Where coils turn round the ends of a stator core, they need a smooth, insulated bed. One of these goes on each end; 6,000 a year.

Interfaces, from the core's end face and axis:
- twelve teeth 10.5 mm wide, from 36.2 to 57.7 mm radius, the bore at 33.5 mm;
- two opposed holes of 3.1 mm at 61.2 mm radius, level with the axis, each behind a tooth;
- slot liners of 0.25 mm film that stand 2.5 mm out of every slot;
- a separator in the middle of every slot that stands 6 mm out, its head 6.8 mm wide and 35 to 37 mm from the axis;
- a notch at the bottom, 5.2 mm wide with its floor at 62.3 mm radius, through which a dowel passes;
- a housing with a 128.5 mm bore.

A needle winds 63 turns of 1.2 mm wire on each tooth in five layers, deepest toward the outside, and the heads rise up to 18.5 mm. At the rear, a flat ring must rest clear above them; four lugs under it, 10.4 mm wide and 4 mm long, drop in line with slots at 58.6 mm radius, to centre and clock it. The winding may reach 145 °C.

At 145 °C and under wire tension, the material must neither creep nor soften: PPS with 40% glass. Moulding forms all twelve coil beds in one piece.

Each tooth gets a saddle with a rounded back, to keep the wire off sharp edges. Its flanks are straight, 11.2 mm apart, up to 3.1 mm above the core, with 4 mm radii from there to a crown at 7.1 mm. A plain half-round of 5.6 mm radius to the same crown would start at 1.5 mm, but the liners' rebates cut the flanks away up to 2.8 mm, and taut wire would turn 13° over the edge left there. The saddle's shoulders stand up to 0.7 mm outside that half-round, on which the coil's heads are drawn. The coil's designer is therefore asked to lead the turns straight up to 3.1 mm and round these shoulders; the heads grow neither higher nor wider. The saddle is hollow, with a 1.6 mm wall over its back, which avoids a thick lump that would sink.

Two fences hold the turns. The inner one is 11 mm high, since few layers reach it and the needle must pass. The outer is 20 mm high, just above the tallest coil head, so the twelve tops also form the level seat for the ring.

Rebates 2.8 mm deep take the liners' cuffs. The path from wire to iron then leads over the cuff, 0.25 mm across the film and 2.5 mm down: 2.75 mm of creepage. Two 2.8 mm pegs locate the part, a gap at the rim passes the dowel, and the 127 mm outside clears the housing.

The model, in FreeCAD:

```python
"""End insulator. Lies on an end of the stack: a hollow saddle and two fences for each coil."""

import math
import FreeCAD as App
import Part
from FreeCAD import Vector

STATOR_PIN = (5, 8)
PIN_PLAY = 0.2
SLOTS = 12
STATOR_BORE = 67
NOTCH_W, NOTCH_FLOOR = STATOR_PIN[0] + PIN_PLAY, 62.3
TOOTH_HALF, TOOTH_ROOT, SLOT_BOTTOM = 5.25, 36.2, 57.7
SLOT_MOUTH, SHOE_TIP = 3.6, 34.7
PEG_CIRCLE = 122.4
PEG_D = 2.8
PEG_L = 3
LINER_T = 0.25
LINER_BEND = 0.5
LINER_CUFF = 2.5
SADDLE_HALF, SADDLE_H, SADDLE_BEND, INSULATOR_WALL = 5.6, 7.1, 4, 1.6
INNER_FENCE, OUTER_FENCE = (INSULATOR_WALL, 11.6, 11), (2, 20, 20)  # thickness, width, height
INSULATOR_D = 127
X, Y, Z = Vector(1, 0, 0), Vector(0, 1, 0), Vector(0, 0, 1)


def polar(radius, degrees):
    return radius * math.cos(math.radians(degrees)), radius * math.sin(math.radians(degrees))


def profile(corners, origin=Vector(0, 0, 0), right=X, up=Y):
    """A face through corners (x, y) or (x, y, radius)."""
    points, runs = [origin + right * c[0] + up * c[1] for c in corners], []
    for k, here in enumerate(points):
        radius = corners[k][2] if len(corners[k]) > 2 else 0
        if not radius:
            runs.append([here])
            continue
        back, on = (points[k - 1] - here).normalize(), (points[(k + 1) % len(points)] - here).normalize()
        half = back.getAngle(on) / 2
        reach, sag = radius / math.tan(half), radius / math.sin(half) - radius
        runs.append([here + back * reach, here + (back + on).normalize() * sag, here + on * reach])
    edges = []
    for run, following in zip(runs, runs[1:] + runs[:1]):
        if len(run) > 1:
            edges.append(Part.Arc(*run).toShape())
        edges.append(Part.LineSegment(run[-1], following[0]).toShape())
    return Part.Face(Part.Wire(edges))


def rounded_rectangle(x, y, width, height, radius, z=0):
    """A face centred on (x, y)."""
    w, h = width / 2, height / 2
    return profile([(x - w, y - h, radius), (x + w, y - h, radius), (x + w, y + h, radius), (x - w, y + h, radius)],
                   Vector(0, 0, z))


HALF_SLOT = 180 / SLOTS
PEG_SPOTS = [(PEG_CIRCLE / 2, 0), (-PEG_CIRCLE / 2, 0)]


def beside_tooth(u, v):
    """A point u along a tooth and v beside it, in the frame whose x runs up the middle of the next slot."""
    c, s = polar(1, HALF_SLOT)
    return u * c + v * s, v * c - u * s


def slot_corners(grow=0):
    radius = LINER_BEND + LINER_T
    side = [(STATOR_BORE / 2 - 1, -SLOT_MOUTH / 2, 0), (SHOE_TIP - grow, -SLOT_MOUTH / 2, 0),
            (*beside_tooth(TOOTH_ROOT - grow, TOOTH_HALF - grow), radius),
            (*beside_tooth(SLOT_BOTTOM + grow, TOOTH_HALF - grow), radius)]
    return side + [((SLOT_BOTTOM + grow) / polar(1, HALF_SLOT)[0], 0, radius)] + [(x, -y, r) for x, y, r in side[::-1]]


def saddle_hollow():
    half, high, bend = SADDLE_HALF - INSULATOR_WALL, SADDLE_H - INSULATOR_WALL, SADDLE_BEND - INSULATOR_WALL
    start, end = TOOTH_ROOT + 0.5, SLOT_BOTTOM - 0.4
    along = profile([(-half - 0.1, 0), (half + 0.1, 0), (half - 0.2, high, bend), (0.2 - half, high, bend)],
                    X * start, Y, Z).extrude(X * (end - start))
    across = profile([(start, 0), (end, 0), (end - 0.3, high + 1), (start + 0.3, high + 1)],
                     Y * -SADDLE_HALF, X, Z).extrude(Y * (2 * SADDLE_HALF))
    return along.common(across)


def cuff_room():
    """The rebate that takes a liner's cuff."""
    room = profile(slot_corners(0.15)).extrude(Z * (LINER_CUFF + 0.3))
    return room.rotated(Vector(0, 0, 0), Z, HALF_SLOT)


def around(shape):
    """Copies of a shape, one for each slot."""
    return [shape.rotated(Vector(0, 0, 0), Z, k * 360 / SLOTS) for k in range(SLOTS)]


inner, outer = TOOTH_ROOT + 0.2, SLOT_BOTTOM - 0.1
# The saddle's flanks stay straight past the rebates, so that the wire turns over no edge
tooth = profile([(-SADDLE_HALF, 0), (SADDLE_HALF, 0), (SADDLE_HALF, SADDLE_H, SADDLE_BEND), (-SADDLE_HALF, SADDLE_H, SADDLE_BEND)],
                X * (inner - 0.5), Y, Z).extrude(X * (outer - inner + 1))
for x, (thickness, width, height) in ((inner - INNER_FENCE[0] / 2, INNER_FENCE), (outer + OUTER_FENCE[0] / 2, OUTER_FENCE)):
    inset = height * math.tan(math.radians(1))
    foot = rounded_rectangle(x, 0, thickness, width, 0.5)
    top = rounded_rectangle(x, 0, thickness - 2 * inset, width - 2 * inset, 0.5 - inset, height)
    tooth = tooth.fuse(Part.makeLoft([foot.OuterWire, top.OuterWire], True, True))
tooth = tooth.removeSplitter()

corner_radius = (outer + 0.4) / polar(1, HALF_SLOT)[0]
opening = profile([polar(corner_radius, HALF_SLOT + k * 360 / SLOTS) for k in range(SLOTS)])
notch = rounded_rectangle(0, -NOTCH_FLOOR - 2, NOTCH_W + 2, 4, 1)  # passes the stator's dowel
insulator = Part.makeCylinder(INSULATOR_D / 2, INSULATOR_WALL)
for gap in (opening, notch):
    insulator = insulator.cut(gap.extrude(Z * INSULATOR_WALL))

insulator = insulator.multiFuse(around(tooth)).removeSplitter()
insulator = insulator.cut(around(saddle_hollow()) + around(cuff_room()))
pegs = [Part.makeCone(PEG_D / 2 - 0.1, PEG_D / 2, PEG_L, Vector(x, y, -PEG_L)) for x, y in PEG_SPOTS]
insulator = insulator.multiFuse(pegs).removeSplitter()

result = insulator
Part.show(result)
```
